An aircraft's sprung nose leg needs its sliding member, 25 a year. Heights are from the top of an 8 mm crown that, with a 4 mm fork plate below it, is clamped on by an M8 lock nut. The member slides 16 mm in a tube of 16 mm bore, guided by a bronze sleeve (bore 12.1, at 16 to 36 mm when extended) and by a pressed-on plastic ring (bore 11.92, outside 15.75, 12 long); a 14.5 mm spring pushes down on it at 134 mm with up to 250 N, and it must not drop out. The wheel's axle is 84 mm below the crown's top and 73 mm behind the leg, and takes 150 N upwards and 120 N rearwards, on greased but dusty guides.

Both wheel loads bend the piston the same way. At the sleeve's mouth that is 150 x 73 + 120 x 100 = 23 N m, or 135 MPa in a 12 mm rod. The 8 mm stud is harder pressed: if its shoulder ever opened it would see 21 N m on 50 mm³, or 418 MPa. So I turn it from tempered 42CrMo4 and nickel-plate it against rust.

The piston is round on the outside, and would turn with its nut as soon as the locking ring bites. The only length in reach is the 12 mm rod, and pliers would score the face that slides in the sleeve. So the stud's lower end has a 4 mm hexagon socket, 5 mm deep, as in an M8 set screw, and a key holds it from below while the nut is tightened. The socket stops 6 mm short of the fork plate, so the stud is solid where it bends.

Above the 12 mm rod the shank steps up to 15 mm at 36 mm. That step lands on the sleeve and stops the rebound, so nothing else has to hold the piston in. The top 12 mm goes back to 12 mm diameter as the ring's seat.

With the ring at the very top, the two guides are 102 mm apart. Under the upward load alone, with its lever of 73 mm, the leg would lock only at a friction of 102 / 146 = 0.7. With the full rearward load too, the guides carry about 590 N between them and it would lock at 150 / 590 = 0.25, so they must stay greased.

The part in FreeCAD (millimetres):

```python
"""Piston."""

import math

import FreeCAD as App
import Part
from FreeCAD import Vector

PRESS = 0.04  # oversize of a pressed sleeve
LEG_BORE = 16
LEG_Z = (155, 383)
PISTON = 12
SLEEVE = 20
STROKE = 16
PISTON_SHANK, PISTON_RING = 15, (LEG_BORE - 0.25, PISTON - 2 * PRESS, 12)  # ring and sleeve guide the piston 102 apart, against a trail of 73
SPRING_FITTED = 64
CROWN = 8
FORK = 4
CROWN_TOP = LEG_Z[0] - STROKE
SEAT_Z = 337


def turned(*profile):
    """A revolved outline of (radius, place along the axis)."""
    points = [Vector(r, 0, s) for r, s in profile]
    face = Part.Face(Part.makePolygon(points + points[:1]))
    return face.revolve(Vector(0, 0, 0), Vector(0, 0, 1), 360)


STUD = CROWN + FORK
PISTON_TOP = SEAT_Z - SPRING_FITTED - CROWN_TOP
KEY_SOCKET = (4, 5)  # across flats, and depth; a key in it holds the piston while the nut is tightened


def make_piston():
    """z = 0 is its shoulder on the crown; the step to its shank is the rebound stop."""
    step, ring = STROKE + SLEEVE, PISTON_TOP - PISTON_RING[2]
    piston = turned((0, -STUD - 11), (3.2, -STUD - 11), (4, -STUD - 10.2), (4, 0), (PISTON / 2, 0), (PISTON / 2, step), (PISTON_SHANK / 2, step), (PISTON_SHANK / 2, ring),
                    (PISTON / 2, ring), (PISTON / 2, PISTON_TOP - 0.5), (PISTON / 2 - 0.5, PISTON_TOP), (0, PISTON_TOP))  # M8
    corner = KEY_SOCKET[0] / 2 / math.cos(math.radians(30))
    hexagon = Part.makePolygon([
        Vector(corner * math.cos(math.radians(60 * i)), corner * math.sin(math.radians(60 * i)), -STUD - 11)
        for i in range(6)
    ] + [Vector(corner, 0, -STUD - 11)])
    socket = Part.Face(hexagon).extrude(Vector(0, 0, KEY_SOCKET[1]))
    return piston.cut(socket)


result = make_piston()
Part.show(result)
```
